Two lever shafts in a robot's lift each run in a pair of 6205 bearings (25 × 52 × 15 mm), and every bearing needs a housing; that makes 800 a year. The shaft's axis lies 46.5 mm above a milled steel base. Measured from that axis along the base, there are M8 threads 44 mm to each side, and a 6 mm dowel standing 8 mm high at 22 mm. Seen from the bearing's side, the dowel is on the right at one end of a shaft and on the left at the other. The bearing goes in from the shaft's middle and must be held from moving outward. The load reaches 3.9 kN down and 3.6 kN along the base together. A lift link swings past 59 mm from the axis, low down.

One block should serve both ends of a shaft, although the dowel changes sides. I mill it from 6061 plate, 20 mm thick, which suits 800 a year without a casting tool.

The seat is 15 mm deep, and a 5 mm back with a 44 mm opening stops the outer ring while clearing the inner one. The wall round the bearing is 6 mm. The foot is 104 mm long, so its end stays 7 mm clear of the link, and 12 mm high under the screw heads. The sideways pull makes 3.6 kN × 46.5 mm = 167 N m. The far screw is 96 mm from the foot's edge and takes about 1.7 kN, before the downward load helps.

The sole has a round dowel hole on one side and a slot on the other. The slot runs along the shaft, so an error in the base's spacing can't squeeze the bearings together.

The part in CadQuery (millimetres):

```python
"""Bearing block. The origin lies on the shaft's axis, in the face where the bearing goes in; y points up, and z outward along the shaft. AXLE_Z and SOLE_Z are heights above the ground."""

import cadquery as cq

SIDES = (-1, 1)  # along x: right, left, seen from the bearing's side
CLEAR = {3: 3.4, 4: 4.5, 5: 5.5, 6: 6.6, 8: 9, 10: 11}
LEAD_IN = 0.5
GROUND = 25
WHEEL_D = 165
AXLE_Z = WHEEL_D / 2
BEARING_D = 52
BEARING_W = 15
HOUSING_D = BEARING_D - 0.03
BLOCK_T, BLOCK_R, BLOCK_FOOT_L, BLOCK_FOOT_H, BLOCK_THROAT = 20, 32, 104, 12, 44
BLOCK_SCREW_X = 44
BLOCK_DOWEL_X = 22
DOWEL_D = 6
DOWEL_FIT, DOWEL_DEPTH, DOWEL_FLOAT = DOWEL_D + 0.02, 10, 2  # one block of a shaft stands on its dowel by a hole, the other by a slot along the shaft
FLOOR_T = 10
FLOOR_Z = GROUND + FLOOR_T
SOLE_SKIM = 1
SOLE_Z = FLOOR_Z + SOLE_SKIM


def block_outline():
    foot = SOLE_Z - AXLE_Z
    return (
        cq.Workplane("XY")
        .moveTo(-BLOCK_FOOT_L / 2, foot)
        .hLine(BLOCK_FOOT_L)
        .vLine(BLOCK_FOOT_H)
        .hLineTo(BLOCK_R)
        .vLineTo(0)
        .threePointArc((0, BLOCK_R), (-BLOCK_R, 0))
        .vLineTo(foot + BLOCK_FOOT_H)
        .hLineTo(-BLOCK_FOOT_L / 2)
        .close()
    )


SOLE_Y = SOLE_Z - AXLE_Z
FOOT_TOP = SOLE_Y + BLOCK_FOOT_H
BLOCK_SOLE = cq.Workplane("XZ", origin=(0, SOLE_Y, 0))

p = (
    block_outline()
    .extrude(BLOCK_T)
    .edges("|Z")
    .edges(cq.selectors.BoxSelector((-BLOCK_R - 1, FOOT_TOP - 1, -1), (BLOCK_R + 1, FOOT_TOP + 1, BLOCK_T + 1)))
    .fillet(5.4)
)

# bearing seat and throat
p = (
    p.cut(cq.Workplane("XY").circle(HOUSING_D / 2).extrude(BEARING_W))
    .cut(cq.Workplane("XY").circle(BLOCK_THROAT / 2).extrude(BLOCK_T))
    .faces("<Z")
    .edges(cq.selectors.NearestToPointSelector((0, 0, 0)))
    .chamfer(LEAD_IN)
)

# two screws, the dowel's slot, its hole
p = (
    p.copyWorkplane(BLOCK_SOLE)
    .pushPoints([(s * BLOCK_SCREW_X, BLOCK_T / 2) for s in SIDES])
    .circle(CLEAR[8] / 2)
    .cutBlind(-BLOCK_FOOT_H)
    .copyWorkplane(BLOCK_SOLE)
    .pushPoints([(-BLOCK_DOWEL_X, BLOCK_T / 2)])
    .slot2D(DOWEL_FLOAT + DOWEL_FIT, DOWEL_FIT, 90)
    .cutBlind(-DOWEL_DEPTH)
    .copyWorkplane(BLOCK_SOLE)
    .pushPoints([(BLOCK_DOWEL_X, BLOCK_T / 2)])
    .circle(DOWEL_FIT / 2)
    .cutBlind(-DOWEL_DEPTH)
    .copyWorkplane(BLOCK_SOLE)
    .pushPoints([(BLOCK_DOWEL_X, BLOCK_T / 2)])
    .circle((DOWEL_D - 0.2) / 2)
    .cutBlind(-(DOWEL_DEPTH + 2))
)

# lead-ins of the dowel's slot and hole
p = (
    p.faces("<Y")
    .edges(cq.selectors.BoxSelector((-BLOCK_R, SOLE_Y - 1, 1), (BLOCK_R, SOLE_Y + 1, BLOCK_T - 1)))
    .chamfer(LEAD_IN)
)

result = p
```
